- Joins a steel release cord to a spring-loaded locking pin on a telescopic mast.
- Pin: its stem is 5 mm in diameter, and stands 5 out of the lock's flat end face when locked.
- Lock body: 10 across at that face, with a 5.2 hole for the stem. The spring drives the pin away from the cord, and nothing else inside limits that travel, so this part has to stop it at the face.
- Cord: steel, 2 mm, in line with the stem.
- A hard pull by hand puts about 100 N in the cord. The pin moves 4.5.
- Fitted after the pin and spring are in the body, and never removed.
- Fingers come near it. Rain; 1,200 a year.

Both joints are permanent, so crimping is quickest, and that calls for a ductile metal: C260 brass, turned from rod and nickel-plated.

It is 8 in diameter and 12 long, drilled from both ends. One bore is 5.1 wide and 5.5 deep and takes the whole free stem, with 0.5 to spare at the bottom. The nipple can therefore seat fully against the lock's face. There its 8 mm rim spans the 5.2 hole and stops the pin, as the spring requires. The stem is 5 wide, and the nickel narrows the bore, so with a bore of 5 the nipple wouldn't slip on. The extra 0.1 lets it, and still leaves a wall of 1.45.

The other bore is 2.2 for the cord and 6.5 long. The wall round the stem is thin enough to squeeze. Round the cord it would be 2.9 at the full 8 mm, too thick to close on the strands with an ordinary crimp. The last 5 mm at the cord end are therefore turned down to 5 across, for a wall of 1.4.

At 8 mm it stays within the face's 10. For the sake of fingers the shoulder has a 1 mm chamfer, and the tip one of 0.5.

The part in CadQuery (millimetres):

```python
"""Cord nipple. Crimped on the pin's stem at one end, and on the cord at the other."""

import cadquery as cq

LOCK_STEM = 5
NIPPLE = (8, 12)
LOCK_GRIP = 5
CORD_D = 2
CORD_END = (5, 5)  # turned down, so that a crimp closes on the strands: across, long


def turned(*profile):
    """A round body about z from its half section, (radius, z) by (radius, z)."""
    return cq.Workplane("XZ").polyline(profile).close().revolve(360, (0, 0, 0), (0, 1, 0))


r, end, cord = NIPPLE[0] / 2, NIPPLE[1], CORD_D / 2 + 0.1
stem = LOCK_STEM / 2 + 0.05  # slips on the stem, nickel and all
neck, shoulder = CORD_END[0] / 2, end - CORD_END[1]

result = turned(
    (stem, 0),
    (r, 0),
    (r, shoulder - 1),
    (r - 1, shoulder),
    (neck, shoulder),
    (neck, end - 0.5),
    (neck - 0.5, end),
    (cord, end),
    (cord, LOCK_GRIP + 0.5),
    (stem, LOCK_GRIP + 0.5),
)
```
